Please design the shelf under the power distribution board of a washing drone, 100 a year. Positions are in the airframe's x (forward) and y (from the centreline).

It rests on three cross bars, 8 mm wide, at x = -66, 4 and 75. Each has M3 threads at y = ±45. The board spans x = -88 to 36 and y = ±58 and stands 5 mm above the shelf on spacers. Its four screws go down through the shelf into the rear two bars. The board carries 44.4 V, and its soldered pins point down.

Four lead bundles, 7.3 mm thick, arrive from the front arms at y = ±14 and ±33. They have soft silicone insulation, carry 44.4 V too, and come up from below: the arms' middles lie 23 mm below the bars' top faces. They must be held at x = 88, so that a tug doesn't reach their plugs. Plugs are pushed in and pulled by hand. The body's side plates stand at y = ±73.5, and the batteries lie 13 mm below the bars' top faces.

With live pins less than 5 mm above it, the shelf should be an insulator. I use 2 mm phenolic laminate, laser-cut flat. It is also about half as heavy as aluminium, and with a bar every 70 mm it has little to span.

The outline follows the board's 116 mm width. It starts 4 mm behind the board and runs on to x = 96, 8 mm past the row where the leads are tied. That leaves 15.5 mm to each side plate.

Six 3.4 mm holes match the bars. The rear four take the board's own long screws, which clamp board, spacers and shelf in one go, so only the front pair needs screws of its own.

At x = 88 each bundle gets two slots, 6 × 2.5 mm and 9 mm apart, for a cable tie that passes under the shelf and over the leads. The corners are rounded to 6 mm.

Just past the ties the bundles bend down over the shelf's front edge, and they shift there when an arm is folded. Left bare, that edge could chafe through the silicone, so it gets push-on rubber edging for 2 mm sheet, from y = -40 to 40. The edging reaches 4 mm on to the shelf, as the slots begin 5 mm from the edge. So short a grip could work loose, so the edging is also glued, before the shelf is fitted.

The part in CadQuery (millimetres):

```python
"""Power deck."""

import cadquery as cq

BAR_HOLE_Y = 45
POWER_BARS = [(-66, 491), (4, 491), (75, 491)]
DECK_T = 2
PDB_X = (-88, 36)
PDB_W = 116
FRONT_PLUG_Y = (14, 33)
FRONT_TIE_X = 88
CLEAR = {3: 3.4, 4: 4.5, 5: 5.5, 6: 6.6}


def panel(x, y, r, t):
    return (
        cq.Workplane("XY")
        .center(sum(x) / 2, sum(y) / 2)
        .rect(abs(x[1] - x[0]), abs(y[1] - y[0]))
        .extrude(t)
        .edges("|Z")
        .fillet(r)
    )


def deck_screws(bars):
    return [(x, s * BAR_HOLE_Y) for x, _ in bars for s in (-1, 1)]


def tie_slots(x, places, span=9):
    """Two slots for each cable tie, on both sides."""
    return [(x, s * y + e * span / 2) for y in places for s in (-1, 1) for e in (-1, 1)]


deck = panel((PDB_X[0] - 4, FRONT_TIE_X + 8), (-PDB_W / 2, PDB_W / 2), 6, DECK_T)  # rubber edging is glued on the front edge, from y = -40 to 40

screw_holes = (
    cq.Workplane("XY")
    .pushPoints(deck_screws(POWER_BARS))
    .circle(CLEAR[3] / 2)
    .extrude(DECK_T)
)
slots = (
    cq.Workplane("XY")
    .pushPoints(tie_slots(FRONT_TIE_X, FRONT_PLUG_Y))
    .slot2D(6, 2.5)
    .extrude(DECK_T)
)

result = deck.cut(screw_holes).cut(slots)
```
